An air-control box rides behind a robot's elbow, and I need its removable top and sides. The tray that carries the valves exists. Measure x forward from the outside of the tray's back and z up from the underside of its floor.

The tray's side tabs are 186 mm apart outside, with M4 nuts on each side at (180, 14) and (14, 110). Its back is 171 mm high. Seen from the side, the tray slopes from (0, 74) down to (56, 0), then runs level. In front stands the gearbox, a flat wall at x 204 that must not be touched. The wall is 190 mm wide from z 57 to 152; below that it narrows to about 140 mm at z 12, where it ends. Hoses inside rise to z 125.

Expect coolant mist from above, and an operator who opens it now and then. Every kilogram here loads the arm. We build 200 a year.

The tray already has floor and back, and the gearbox closes most of the front, so the hood needs only a roof and two sides. That is one flat blank with two bends.

It is 2 mm aluminium 5052-H32, which is light and bends to a 2 mm inside radius. The inside width is 186 mm, so the sides lie on the tray's tabs. Four 4.5 mm holes meet the M4 nuts, and the hood lifts off once those screws are out.

The roof starts just over the tray's 171 mm back and falls forward at 8 degrees. At the front its underside is still at about z 143, above the hoses. The sides follow the tray's slope at the lower back corner. The front edge ends 1 to 2 mm short of the gearbox, which avoids rubbing but leaves a gap. Liquid on the roof runs towards it, so that edge needs a sealing strip. To seal, the strip must touch the gearbox, which the brief forbids, so a soft strip has to be agreed first. Powder coat protects the sheet.

Below z 57 the gearbox wall is narrower than the hood, and below z 12 there is none, which leaves about 28 cm² open. The tray's designer is asked to close it with a 1 mm sheet plate, 185 mm wide to fit between the hood's sides. It stands upright on the tray's floor, flush with the front edge, and so stays 1 mm off the gearbox. Its top is at z 17 up to 67 mm from the middle and rises from there to z 64 at the sides, so that it overlaps the wall's edge by 5 mm. Until the tray has this plate and the hood's front edge its sealing strip, the box isn't closed against mist. The roof also ends flush with the tray's back, up to 1 mm above it. Liquid runs there when the elbow tips back, so a strip of soft closed-cell nitrile foam, 10 mm wide and 1.5 mm thick, is glued under that edge across the full inside width. The tray's back squeezes it to 1 mm or less, and it lifts off with the hood.

The model, in FreeCAD:

```python
"""Box hood. The origin lies on the elbow's axis: the outside of the tray's back is at x -112, the underside of its floor at z 138."""

import math
import FreeCAD as App
import Part
from FreeCAD import Vector

CLEARANCE = {4: 4.5}

CASE_X = (104, 246)
BACK_PLATE_T = 12
BACK_PLATE_X = CASE_X[0] - BACK_PLATE_T
SHEET_T = 2
SHEET_R = 2
BOX_HALF, BOX_FLOOR, BOX_BACK, BOX_FRONT = 95, 138, -112, BACK_PLATE_X - 1
BOX_KNEE, BOX_HEEL, BOX_TOP, BOX_SLOPE = 212, -56, 312, 8
BOX_SCREWS = [(68, BOX_FLOOR + 14), (BOX_BACK + 14, 248)]  # M4, (x, z) on both sides


def block(start, size, half, bottom, top, r):
    """A block along x with its two upper long edges rounded."""
    box = Part.makeBox(size, 2 * half, top - bottom, Vector(start, -half, bottom))
    edges = [e for e in box.Edges
             if abs(e.CenterOfMass.z - top) < 0.01 and abs(abs(e.CenterOfMass.y) - half) < 0.01]
    return box.makeFillet(r, edges)


# A foam strip 10 x 1.5, glued under the roof's back edge, closes the gap over the tray's back; it isn't drawn
roof = App.Placement(Vector(BOX_BACK, 0, BOX_TOP), App.Rotation(Vector(0, 1, 0), BOX_SLOPE))
length = (BOX_FRONT - BOX_BACK) / math.cos(math.radians(BOX_SLOPE))

# The bent sheet, longer than needed all round
outside = block(-40, length + 80, BOX_HALF, -220, 0, SHEET_R + SHEET_T)
inside = block(-41, length + 82, BOX_HALF - SHEET_T, -221, -SHEET_T, SHEET_R)
sheet = outside.cut(inside).transformed(roof.toMatrix())

# The outline seen from the side
corners = [(BOX_BACK, BOX_KNEE), (BOX_HEEL, BOX_FLOOR), (BOX_FRONT - 1, BOX_FLOOR)]
top = [roof.multVec(Vector(x, 0, z)) for x, z in ((length, -6), (length, 1), (0, 1), (0, -6))]
points = [Vector(x, 0, z) for x, z in corners] + top
width = 2 * BOX_HALF + 2
outline = Part.Face(Part.makePolygon(points + points[:1]))
outline.translate(Vector(0, -width / 2, 0))
prism = outline.extrude(Vector(0, width, 0))
rounded = [e for e in prism.Edges
           if any(e.CenterOfMass.distanceToPoint(Vector(x, 0, z)) < 0.01 for x, z in corners)]
prism = prism.makeFillet(3, rounded)

hood = sheet.common(prism)
for x, z in BOX_SCREWS:
    hood = hood.cut(Part.makeCylinder(CLEARANCE[4] / 2, width, Vector(x, -width / 2, z), Vector(0, 1, 0)))

result = hood.removeSplitter()
Part.show(result)
```
